- A hand valve in the air line of one glove digit. This is its fixed half; shut, it must keep the digit's air in for five minutes.
- Datum: where the plug's axis crosses the line of the two tubes.
- Plug, soft LDPE: a cone of 6.2 mm at the datum, narrowing downward by 1 degree a side, with a 2.4 mm cross hole. A 6.4 mm bead snaps out below, 4.6 mm under the datum.
- The plug's collar, 9 mm across, starts 5 mm above the datum and its handle 6.8 mm above. Two opposite gaps of 131 degrees in the collar must give a quarter turn.
- Tubes: soft PVC, 6 x 4 mm, in line, one each way. They alone carry the valve.
- Air: -30 to +100 kPa.
- The next valve is 17 mm to the side.
- Make 150,000 a year.

The soft plug seals only against a hard, smooth seat that it can turn in, so the body is acetal. Its bore is 6 mm at the datum with the same 1 degree taper, which squeezes the plug by 0.2 mm. One unsplit slide forms the bore, so no seam crosses the seal. Two more core the 2.4 mm ports.

When shut, about 2.3 mm of seat lies between the edge of a port and the plug's cross hole.

The body is 9 mm across, which leaves a 1.5 mm wall at the ports. It ends 4.5 mm below the datum, so the bead snaps behind it with 0.1 mm of play. A 6.8 mm lead-in at the top lets the bead enter. Two lugs of 40 degrees stand in the collar's gaps: 131 - 40 = 91 degrees, a quarter turn with a little play.

The barbs are 6 mm long with a 4.7 mm crest, which stretches the 4 mm tube to seal and hold.

The model, in CadQuery:

```python
"""Valve body."""

import math
import cadquery as cq

STEM_D, BARB_D, BARB_TIP_D, BARB_L, BARB_CONE, PASSAGE = 4.2, 4.7, 3.8, 6, 3, 2.4
VALVE_D, VALVE_BELOW, VALVE_ABOVE = 9, 4.5, 4.8
PLUG_D = 6
PLUG_TAPER = 1
VALVE_MOUTH_D = 6.8
LUG_H = 2
LUG_ANGLE = 40
Z_AXIS = (0, 0, 0), (0, 0, 1)


def turned(profile):
    """A body about x from (x, diameter) points."""
    points = [(profile[0][0], 0), *[(x, d / 2) for x, d in profile], (profile[-1][0], 0)]
    return cq.Workplane("XY").polyline(points).close().revolve(360, (0, 0, 0), (1, 0, 0))


def barb(root=0):
    """For 6 x 4 tube; it points along x from 0, and its stem reaches back by root."""
    return turned([(-root, STEM_D), (BARB_L - BARB_CONE, STEM_D), (BARB_L - BARB_CONE, BARB_D), (BARB_L, BARB_TIP_D)])


def passage(x0, x1):
    """Cored from x1, and narrowing toward x0."""
    taper = 2 * (x1 - x0) * math.tan(math.radians(0.6))
    return turned([(x0, PASSAGE - taper), (x1, PASSAGE)])


def sector(z, height, middle, angle):
    solid = cq.Solid.makeCylinder(VALVE_D, height, cq.Vector(0, 0, z), cq.Vector(0, 0, 1), angle)
    return cq.Workplane(obj=solid).rotate(*Z_AXIS, middle - angle / 2)


def valve_cone(z0, z1):
    """The taper that plug and body share."""
    radii = [PLUG_D / 2 + z * math.tan(math.radians(PLUG_TAPER)) for z in (z0, z1)]
    return cq.Workplane(obj=cq.Solid.makeCone(*radii, z1 - z0, cq.Vector(0, 0, z0)))


body = (
    cq.Workplane("XY", origin=(0, 0, -VALVE_BELOW))
    .circle(VALVE_D / 2)
    .extrude(VALVE_BELOW + VALVE_ABOVE + LUG_H - 0.2)
)
for middle in (0, 180):  # leaves two stop lugs
    body = body.cut(sector(VALVE_ABOVE, LUG_H, middle, 180 - LUG_ANGLE))
for angle in (0, 180):
    body = body.union(barb(root=1).translate((VALVE_D / 2, 0, 0)).rotate(*Z_AXIS, angle))
body = body.cut(valve_cone(-VALVE_BELOW, VALVE_ABOVE))

# lead-in for the plug's bead
mouth = cq.Workplane("XY", origin=(0, 0, VALVE_ABOVE)).circle(VALVE_MOUTH_D / 2).extrude(LUG_H)
lead_in = cq.Solid.makeCone(PLUG_D / 2, VALVE_MOUTH_D / 2, 1, cq.Vector(0, 0, VALVE_ABOVE - 1))
body = body.cut(mouth).cut(cq.Workplane(obj=lead_in))

for angle in (0, 180):
    body = body.cut(passage(1, VALVE_D / 2 + BARB_L).rotate(*Z_AXIS, angle))

result = body
```
